Sound-absorbing layer for the inside of a generator set's control door. The set may emit 97 dB(A).

- Door: 2 mm steel, 550 x 839 mm, edges folded inward. Positions count from its middle, x toward the free edge, z up; depths from its inner face.
- Frame seal: covers the outer 13 mm of the door all round.
- Window pane: 350 x 255 x 4 mm, centred at x 0, z 234.5, on the inner face. The view must stay free.
- Latch: body 74 x 94 mm at x 197, z -27.5; key barrel 20 mm across at x 142. Both are 18 mm deep. M5 nuts sit at x 154 and 238, 53 mm above and below the latch's middle.
- Latch cam: turns at 25 mm depth and reaches 65 mm from x 208.
- Hinges at z ±309: M5 nuts at x -256 (10 mm above and below) and x -215.
- Outdoor air to 40 °C; must resist fire.
- 300 a year.

Everything on the door's inside has to stay reachable or visible, so the lining is one sheet of flame-retardant foam with openings, glued on. Laser cutting makes the outline without a die, which suits 300 a year.

The sheet measures 502 x 791 mm. Its edge lies 24 mm inside the door's, 11 mm clear of the seal. At 20 mm thick it stays at least 5 mm below the latch cam, whose tip swings just over the foam.

- **Window:** the opening is 356 x 261 mm, 3 mm larger than the pane on every side.
- **Latch:** the notch is 125 mm high and starts at x 130, 2 mm short of the key barrel. It runs out through the free edge, because only a strip of about 8 mm would be left beyond the outer nuts.
- **Hinges:** two notches, 50 mm deep and 66 mm high, clear the inner nuts. The outer nuts lie just beyond the foam. Between the upper notch and the window, 23 mm of foam remain.

CAD program (build123d, mm):

```python
"""Control door lining. The origin is the door's middle in its outer face, with y inward: the inner face, where the foam begins, is at y = 2."""

import math
from typing import NamedTuple
from build123d import *

FRONT, REAR = SIDES = (-1, 1)
LEFT, RIGHT = ENDS = (-1, 1)
END_X = 1150
WALL_Y = 475
SKID_H = 300
SHEET = 2
LINTEL_Z = 1147
CORNER_XS = (-END_X + SHEET, -988)
CONTROL_BAY = (CORNER_XS[1], -430)
SOCKET_PANEL_XS = (CONTROL_BAY[1], -168)
POST_XS = (SOCKET_PANEL_XS[1], -8)
ENGINE_BAY = (POST_XS[1], 492)
DOOR_LINING = 20
LINING_EDGE = 24
DOOR_GAP = 4
BAY_H = LINTEL_Z - SKID_H
DOOR_Z = SKID_H + BAY_H / 2
HINGE_OUT, HINGE_SPAN = 6, 618  # pin from the wall's face; upper from lower hinge
LEAF_H = 66
STRAP_L = 74
WINDOW_W, WINDOW_H, WINDOW_R, WINDOW_Z = 320, 225, 16, 958
PANE_LAP = 15
LATCH_IN, CONTROL_LATCH_Z = 78, 696  # middle of the dish from the door's free edge
LATCH_H = 125
KEY_BARREL_D = 20
KEY_CAP_X = -55
BUFFER_XS, BUFFER_ZS = (-1119, 765), (415, 426)
BUFFER_TIP = 28
BUFFER_H = 30


def facing(point, way, across=None):
    """A place whose z points along way."""
    return Location(Plane(point, x_dir=across or ((0, 1, 0) if way[0] else (1, 0, 0)), z_dir=way))


def on_wall(x, z, side=FRONT, out=0):
    return facing((x, side * (WALL_Y + out), z), (0, side, 0))


class Door(NamedTuple):
    """A door's own frame lies in the wall's face at the hinge line: x toward the latch, y inward."""
    copy: str
    lining: str
    panel: str
    bay: tuple
    side: int
    hinged: int
    latch_z: float = DOOR_Z

    @property
    def width(self):
        return self.bay[1] - self.bay[0] - 2 * DOOR_GAP

    @property
    def at(self):
        x = self.bay[self.hinged > 0] - self.hinged * DOOR_GAP / 2
        return facing((x, self.side * WALL_Y, DOOR_Z), (0, 0, self.side * self.hinged), (-self.hinged, 0, 0))

    @property
    def middle(self):
        return self.at * Pos(DOOR_GAP / 2 + self.width / 2, 0, 0)

    @property
    def latch(self):
        return self.middle * Pos(self.width / 2 - LATCH_IN, 0, self.latch_z - DOOR_Z)

    @property
    def hinges(self):
        return [self.at * Pos(0, 0, k * HINGE_SPAN / 2) for k in (-1, 1)]

    @property
    def buffer(self):
        return on_wall(BUFFER_XS[self.hinged > 0], BUFFER_ZS[self.hinged > 0], self.side)

    @property
    def swing(self):
        """The angle at which the door's face meets its buffer."""
        reach, rise = abs(self.buffer.position.X - self.at.position.X) - BUFFER_TIP / 2, BUFFER_H - HINGE_OUT
        return round(180 - math.degrees(math.atan2(rise, reach) - math.asin(HINGE_OUT / math.hypot(rise, reach))), 1)


DOORS = {
    "control door": Door("Control door-1", "Control door lining-1", "Corner panel-1", CONTROL_BAY, FRONT, LEFT, CONTROL_LATCH_Z),
    "engine door": Door("Engine door-1", "Engine door lining-1", "Filler panel-1", ENGINE_BAY, FRONT, RIGHT),
    "alternator door": Door("Alternator door-1", "Alternator door lining-1", "Rear corner panel-1", CONTROL_BAY, REAR, LEFT),
    "rear engine door": Door("Engine door-2", "Engine door lining-2", "Rear outlet panel-1", ENGINE_BAY, REAR, RIGHT),
}
CUT = Mode.SUBTRACT


def across(axis, at=0):
    """The sketch plane square to an axis; its coordinates are (y, z), (x, z) or (x, y)."""
    return {"X": Plane.YZ.offset(at), "Y": Plane.XZ.offset(-at), "Z": Plane.XY.offset(at)}[axis]


def door_lining(name):
    door = DOORS[name]
    with BuildPart() as foam:
        with BuildSketch(across("Y", SHEET)):
            Rectangle(door.width - 2 * LINING_EDGE, BAY_H - 2 * (DOOR_GAP + LINING_EDGE))
            with Locations((door.width / 2 - LATCH_IN, door.latch_z - DOOR_Z)):
                Rectangle(KEY_BARREL_D - 2 * KEY_CAP_X + 4, LATCH_H, mode=CUT)
            with Locations((-door.width / 2, 0)), GridLocations(0, HINGE_SPAN, 1, 2):
                Rectangle(2 * STRAP_L, LEAF_H, mode=CUT)
        extrude(amount=-DOOR_LINING)
    return foam.part


with BuildPart() as foam:
    add(door_lining("control door"))
    with BuildSketch(across("Y", SHEET)):
        with Locations((0, WINDOW_Z - DOOR_Z)):
            RectangleRounded(WINDOW_W + 2 * PANE_LAP + 6, WINDOW_H + 2 * PANE_LAP + 6, WINDOW_R)
    extrude(amount=-DOOR_LINING, mode=CUT)

result = foam.part
```
